Turning a knob on a lantern moves its wick. The spindle joins the knob to two toothed wheels inside the burner. Distances run along it from the midpoint between the wheels.

- Wheels: 0.91 mm thick, 2.62 mm bore, centred at 4 mm to each side. They must not slip or shift.
- Bearings: two slots, 2.7 mm wide, in the burner's wall at about 16 mm to each side.
- Knob: 1.52 mm thick, 1.92 mm bore, inner face at 62 mm.
- On the side away from the knob, a chamber wall leaves room to 23 mm.
- Torque: up to 0.1 N·m, both ways.
- Warm kerosene and soot.
- 50,000 a year, assembled at the bench without glue or screws.

All three discs can be pressed on, so the spindle is one cold-headed piece of 23MnB4 wire, with knurls rolled on and a black finish. Heading suits 50,000 a year and wastes almost no metal.

A 3.2 mm collar, 7.1 mm long, sits in the middle, and its two ends set the wheels' places. Beside it are knurled seats of 2.7 mm, 0.08 mm larger than the wheels' bores. The rest of the shaft is 2.5 mm, so a wheel slips freely along it from either end before it meets its seat. The same 2.5 mm runs in the bearing slots with 0.2 mm of play.

The knob end steps down to a knurled 2 mm spigot, and the step locates the knob. This is the weakest section: 0.1 N·m gives 64 MPa in torsion. The tail ends at 19 mm, 3 mm past its bearing and inside the chamber. Both tips are chamfered.

The model, in CadQuery:

```python
"""Spindle."""

import cadquery as cq

THICK = 0.91
WHEEL_T = THICK
WHEEL_X = 4
SPINDLE_D = 2.5
SPINDLE_TAIL = 19
COLLAR_D = 3.2
WHEEL_SEAT_D = 2.7
WHEEL_SEAT_L = 1.5
SPIGOT_D = 2
LEAD_IN = 0.3
KNOB_X = 62
KNOB_T = 1.52
SPIGOT_L = KNOB_T + 0.5
COLLAR_END = WHEEL_X - WHEEL_T / 2


def spindle_profile():
    """A wheel slips on from each end, and is pressed over its knurled seat up to the collar; the knob has a knurled spigot."""
    r, seat, tip = SPINDLE_D / 2, COLLAR_END + WHEEL_SEAT_L, KNOB_X + SPIGOT_L
    steps = [(COLLAR_D / 2, COLLAR_END), (WHEEL_SEAT_D / 2, COLLAR_END), (WHEEL_SEAT_D / 2, seat), (r, seat + LEAD_IN)]
    tail = [(0, -SPINDLE_TAIL), (r - LEAD_IN, -SPINDLE_TAIL), (r, LEAD_IN - SPINDLE_TAIL)]
    spigot = [(r, KNOB_X), (SPIGOT_D / 2, KNOB_X), (SPIGOT_D / 2, tip - LEAD_IN), (SPIGOT_D / 2 - LEAD_IN, tip), (0, tip)]
    return [*tail, *[(x, -z) for x, z in steps[::-1]], *steps, *spigot]


result = (
    cq.Workplane("XZ")
    .polyline(spindle_profile())
    .close()
    .revolve(360, (0, 0, 0), (0, 1, 0))
)
```
